A free-standing control pedestal of 1.5 mm steel sheet tips over too easily, so each of its four feet is to be held to the floor by an M8 anchor. Your part goes into the foot and takes that anchor.

A foot is the corner of two walls at right angles. Measured from the inner corner, each wall runs at least 23.5 mm along the floor, and the bend between them has an inside radius of 1.5. The pedestal's own floor is 56 above, so the anchor's nut is tightened from the side, in the open part of the foot.

If someone leans on the top with 250 N, one anchor pulls up with about 430 N. The pedestal is powder coated after welding and stands in a dusty workshop where people walk past. 800 a year.

A small flat sole, welded to both walls, is enough. I put the anchor's hole 17 mm from each wall, so a 16 mm washer clears them by 9 and a spanner gets in. If each weld takes half of the 430 N on that arm, it bends 3 mm plate with 3.7 N m over the 21.5 mm where wall and sole meet, about 113 MPa. S235 carries that and welds well to the sheet.

The sole is 28 square. The corner that goes into the bend is cut off by 2 mm, as a sharp one would ride on the radius and hold the edges off the walls. The opposite corner, which points inward under the pedestal, has an 11 mm radius about the hole's centre and keeps 6.5 mm of metal round it.

The laser cuts outline and the 9 mm hole together. All four feet take the same part, turned by 90° each time.

CAD program (CadQuery, mm):

```python
"""Anchor tab."""

import cadquery as cq

CLEARANCE = {3: 3.4, 4: 4.5, 5: 5.5, 6: 6.6, 8: 9.0, 12: 13.5}
SHEET_R = 1.5
TAB_W, TAB_T, TAB_HOLE = 28, 3, 17  # a sole in each foot takes an M8 floor anchor; unanchored, the pedestal tips at 32 N


def make_anchor_tab():
    """Its cut corner lies in the corner of a foot."""
    return (
        cq.Workplane("XY")
        .box(TAB_W, TAB_W, TAB_T, centered=False)
        .edges("|Z and <X and <Y")
        .chamfer(SHEET_R + 0.5)
        .edges(cq.selectors.NearestToPointSelector((TAB_W, TAB_W, TAB_T / 2)))
        .fillet(TAB_W - TAB_HOLE)
        .cut(cq.Workplane("XY").center(TAB_HOLE, TAB_HOLE).circle(CLEARANCE[8] / 2).extrude(TAB_T))
    )


result = make_anchor_tab()
```
